Along one side of a roller conveyor, cartons of 280 to 360 mm width need a rail that keeps them in line and can be reset by hand. A matching rail stands opposite.

Datum: the conveyor's centre line, its feed end, and the top of its side frame.

- Roller tops are 16.9 mm up; the rollers end 178 mm from the centre line.
- The side frame lies between 185 and 235 mm from the centre line and is 1,585 mm long.
- Four hexagon posts, 8.5 mm across flats and 20 mm high with M5 threads on top, stand 198 mm from the centre line, at 310, 655, 1,000 and 1,345 mm from the feed end.
- The face that touches the cartons must set anywhere from 141 to 181 mm from the centre line.
- Cartons of 16 kg rub along it and push sideways with about 50 N.
- A gripper comes down 200 mm above the rollers.
- Yearly number: 300.

To guide narrow cartons, the rail has to slide in over the rollers. So it rests on the posts, 20 mm up, where its underside clears the roller tops by 3 mm.

One strip of 2 mm DC01, laser cut, folded twice and bent once more at the feed end, does the rest. An upright face 56 mm high meets the cartons. A level ledge carries four slots, 5.5 mm wide with 40 mm of travel, which give the whole range from 181 to 141 mm. A skirt hangs down outside the posts, hides them, and stiffens the ledge between them. It ends 1 mm above the side frame, so it slides in over the frame too, and at the inner setting it still clears the posts.

The 50 N push at the top edge, spread over 100 mm of length, bends the face with some 40 MPa. The guide is 1,565 mm long, 10 mm short of the frame at each end. Powder coating gives the cartons a smooth face.

At the outer setting a 360 mm carton has 1 mm of play on each side, and one that arrives 5 mm out of line would run against a square end. So the first 75 mm of the face bend outward by 20 mm, and lead in a carton that is up to 20 mm out of line. To free this end, the ledge is cut back by 25 mm over the guide's first 80 mm. A push of 50 N at its very tip bends it with some 115 MPa, and DC01 yields at 140 MPa or more.

CAD program (CadQuery, mm):

```python
"""Carton guide. It slides in over the rollers on its slots; its skirt hangs outside its posts.
The conveyor's feed end is at x = -2395, its centre line at y = 0, and the top of its side frame at z = 535.
With side = -1 the program makes the opposite rail, which is cut back to clear a guard over the conveyor's drive belt."""

import cadquery as cq

CONVEYOR_X = (-2395, -810)
CONVEYOR_W = 470
FRAME_TOP = 535
ROLLERS = 14
ROLLER_PITCH = 115
ROLLER_L = 356
ROLLER_X = [CONVEYOR_X[0] + 45 + k * ROLLER_PITCH for k in range(ROLLERS)]
GUIDE_H, GUIDE_T, GUIDE_POST, GUIDE_SCREWS = 76, 2, 20, [x + 35 for x in ROLLER_X[2::3]]
GUIDE_FACE, GUIDE_SET, GUIDE_SCREW_Y = ROLLER_L / 2 + 3, 40, 198  # each guide slides in by GUIDE_SET, for cartons from 280 to 360 wide
LEAD_IN_L, LEAD_IN_OUT, LEAD_IN_ROOM, LEAD_IN_RELIEF = 80, 20, 25, 5  # at the feed end: the ledge's cut-out is LEAD_IN_L long and LEAD_IN_ROOM wide, and ends LEAD_IN_RELIEF past the bend
GUARD_X = (-2388, -2208)
CLEAR = {3: 3.4, 4: 4.5, 5: 5.5, 6: 6.6, 8: 9, 10: 11, 12: 13.5}
Z = cq.Vector(0, 0, 1)


def block(x0, x1, y0, y1, z0, z1):
    """A box between six faces."""
    return cq.Workplane(origin=(x0, y0, z0)).box(x1 - x0, y1 - y0, z1 - z0, centered=False)


def bent(path, t, r, workplane, length):
    """Bent sheet: path is one of its faces, the metal lies to the left of it, and r is the inside radius."""
    near = [cq.Vector(*p) for p in path]
    normals = [Z.cross(b - a).normalized() for a, b in zip(near, near[1:])]
    far = [p + (m + n) * (t / (1 + m.dot(n))) for p, m, n in zip(near, normals[:1] + normals, normals + normals[-1:])]
    section = cq.Sketch().polygon([*near, *reversed(far), near[0]])
    for k, (m, n) in enumerate(zip(normals, normals[1:]), 1):
        inside, outside = (far[k], near[k]) if m.cross(n).z > 0 else (near[k], far[k])
        section = section.vertices(cq.selectors.NearestToPointSelector(inside.toTuple())).fillet(r).reset()
        section = section.vertices(cq.selectors.NearestToPointSelector(outside.toTuple())).fillet(r + t).reset()
    return workplane.placeSketch(section).extrude(length)


FRAME_OUT = CONVEYOR_W / 2
side = 1

(x0, x1), ledge, skirt = CONVEYOR_X, FRAME_TOP + GUIDE_POST, GUIDE_SCREW_Y + GUIDE_SET + 7.5
under = [(GUIDE_FACE, FRAME_TOP + GUIDE_H), (GUIDE_FACE, ledge), (skirt, ledge), (skirt, FRAME_TOP + 1)]
guide = bent([(side * y, z) for y, z in under][::side], GUIDE_T, GUIDE_T, cq.Workplane("YZ", origin=(x0 + 10, 0, 0)), x1 - x0 - 20)
slots = (
    cq.Workplane(origin=(0, 0, ledge + GUIDE_T))
    .pushPoints([(x, side * (GUIDE_SCREW_Y + GUIDE_SET / 2)) for x in GUIDE_SCREWS])
    .slot2D(GUIDE_SET + CLEAR[5], CLEAR[5], 90)
    .extrude(-GUIDE_T)
)
guide = guide.cut(slots)

# The lead-in: the face's first end, free of the ledge and bent outward
end, top = x0 + 10 + LEAD_IN_L, FRAME_TOP + GUIDE_H
guide = guide.cut(block(x0, end, *sorted((0, side * (GUIDE_FACE + LEAD_IN_ROOM))), FRAME_TOP, top))
lead_in = [(x0 + 10, GUIDE_FACE + LEAD_IN_OUT), (end - LEAD_IN_RELIEF, GUIDE_FACE), (end, GUIDE_FACE)]
guide = guide.union(
    bent([(x, side * y) for x, y in lead_in][::side], GUIDE_T, GUIDE_T, cq.Workplane(origin=(0, 0, ledge + 2 * GUIDE_T)), top - ledge - 2 * GUIDE_T)
)
if side < 0:
    guide = guide.cut(block(x0, GUARD_X[1] + 3, -skirt - GUIDE_T, 3 - FRAME_OUT, FRAME_TOP, ledge + GUIDE_T))

result = guide
```
